To keep fingers out of a robot thumb's gears, a loose shield turns between an egg-shaped inner cover, 50.6 mm across and 56.9 mm tall, and a fixed wall 2.1 mm outside it; this piece is the shield's half on one side of the thumb. It turns on 4 mm pegs at the egg's poles, where the other half's forks occupy 0.5 to 1.4 mm above the surface and the room, 7.5 mm in radius there, ends at 2.9 mm. The thumb and the lip under it stick out through the shield, no nearer the axis than 14 mm by the upper pole and 18 mm by the lower. Angles are round the pegs from the shield's middle: lugs at 35.5° from the thumb's middle push the shield after 23° of free travel, the inner cover's edge comes in to 62°, the wall's opening reaches out to 102.5°, and a fixed stop must meet this half at 119°, within 11 mm of the axis, in the lower half only. Loads are light, laps of 3° are wanted, and 150 a year are needed.

The space between cover and wall is 2.1 mm. I split it into a 1.1 mm wall with 0.5 mm on each side, enough for a painted print to turn freely. PA12 powder printing suits a thin, doubly curved shell at this volume.

The window's edge is at 35.5 + 23 = 58.5°, where the lug meets it after its free travel. That laps the inner cover by 3.5°. The outer edge is at 107°, 4.5° past the wall's opening.

Near both poles the shell runs on across the window as a bridge, so the strip isn't left hanging. Each pole has a fork 0.9 mm thick, from 1.5 to 2.4 mm above the surface. It lies on the other half's fork with 0.1 mm for glue, and its 4.5 mm slot lets it slide on round the peg from the side.

A small heel near the lower pole reaches on to 119° and meets the stop.

The part in CadQuery (millimetres):

```python
"""Outer visor. The pegs' axis is z, and the shield's middle lies toward +x. The egg's poles are at z = 24.2 and 81.1; its lower half ends at THUMB_ROOT's z = 55."""

import math
import cadquery as cq

THUMB_ROOT = (26, 55)
ROOT_BALL = [(0, 24.2), (10, 25.1), (16.5, 27.6), (22.2, 33.2), (25, 44.4), (25.3, 55.8), (23, 68), (18.3, 76.3), (10.5, 80.4), (0, 81.1)]
COVER_GAP = 0.5
VISOR_WALL, VISOR_WINGS, VISOR_WINDOW, VISOR_BRIDGES = 1.1, 107, 58.5, (16.5, 13.5)  # wings and window in degrees to each side; radius at which the window begins, below and above
VISOR_PEG, VISOR_HUB, VISOR_LAP, VISOR_FORK = 4, 7, 5.2, 0.9  # it turns on a peg at each pole of the ball: radius of its hubs and of the forks in them, thickness of a fork
VISOR_HEELS = (11, -143.1, 119.3)
VISOR_OUTSIDE, VISOR_POLES = COVER_GAP + VISOR_WALL, ((ROOT_BALL[0][1], -1), (ROOT_BALL[-1][1], 1))
VISOR_HUB_TOP = COVER_GAP + 2 * VISOR_FORK + 0.1
PRINT_PLAY = 0.2


def disc(r, z0, z1):
    return cq.Workplane("XY", origin=(0, 0, z0)).circle(r).extrude(z1 - z0)


def polar(radius, angle):
    return radius * math.cos(math.radians(angle)), radius * math.sin(math.radians(angle))


def egg(points, grow=0.0, seam=180):
    """Revolves a half outline (radius, z) from pole to pole, grown outward."""
    curve = cq.Edge.makeSpline([cq.Vector(*p) for p in points], [cq.Vector(1, 0, 0), cq.Vector(-1, 0, 0)])
    moved = [curve.positionAt(k / 16) + curve.tangentAt(k / 16).cross(cq.Vector(0, 0, 1)) * grow for k in range(17)]
    return (
        cq.Workplane("XZ")
        .spline([(p.x, p.y) for p in moved], tangents=[(1, 0), (-1, 0)])
        .close()
        .revolve(360, (0, 0, 0), (0, 1, 0))
        .rotate((0, 0, 0), (0, 0, 1), seam)
    )


def fan(start, end, reach=80):
    """Points far out, from one direction to another."""
    return [polar(reach, start + (end - start) * k / 4) for k in range(5)]


def wedge(start, end, z0, z1):
    """A sector about the origin, between two directions."""
    return cq.Workplane("XY", origin=(0, 0, z0)).polyline([(0, 0), *fan(start, end)]).close().extrude(z1 - z0)


heel, *heel_ends = VISOR_HEELS
reach = wedge(-VISOR_WINGS, VISOR_WINGS, 10, 95).union(
    wedge(*heel_ends, 10, THUMB_ROOT[1]).intersect(disc(heel, 10, THUMB_ROOT[1]))
)
for bridge, (z0, z1) in zip(VISOR_BRIDGES, ((10, THUMB_ROOT[1]), (THUMB_ROOT[1], 95))):
    opening = (
        cq.Workplane("XY", origin=(0, 0, z0))
        .polyline([polar(bridge, -VISOR_WINDOW), *fan(-VISOR_WINDOW, VISOR_WINDOW), polar(bridge, VISOR_WINDOW)])
        .threePointArc((bridge, 0), polar(bridge, -VISOR_WINDOW))
        .close()
        .extrude(z1 - z0)
        .edges("|Z")
        .filter(lambda e: math.hypot(e.Center().x, e.Center().y) < bridge + 1)
        .fillet(5)
    )
    reach = reach.cut(opening)
reach = reach.intersect(cq.Workplane("XY").box(180, 89.95, 85, centered=(True, False, False)).translate((0, 0.05, 10)))

half = egg(ROOT_BALL, VISOR_OUTSIDE)
half = half.union(disc(VISOR_HUB, *(pole + out * VISOR_HUB_TOP for pole, out in VISOR_POLES)))
half = half.cut(egg(ROOT_BALL, COVER_GAP)).intersect(reach)
near, far = VISOR_HUB_TOP - VISOR_FORK, VISOR_HUB_TOP
for pole, out in VISOR_POLES:
    for start, end in ((-3, near), (far, 5)):
        half = half.cut(disc(VISOR_LAP + PRINT_PLAY, pole + out * start, pole + out * end))
    half = half.union(disc(VISOR_LAP, pole + out * near, pole + out * far))
slot = (
    cq.Workplane("XY", origin=(0, 0, 10))
    .center(0, -VISOR_HUB / 2)
    .slot2D(VISOR_HUB + VISOR_PEG + COVER_GAP, VISOR_PEG + COVER_GAP, 90)
    .extrude(85)
)

result = half.cut(slot)
```
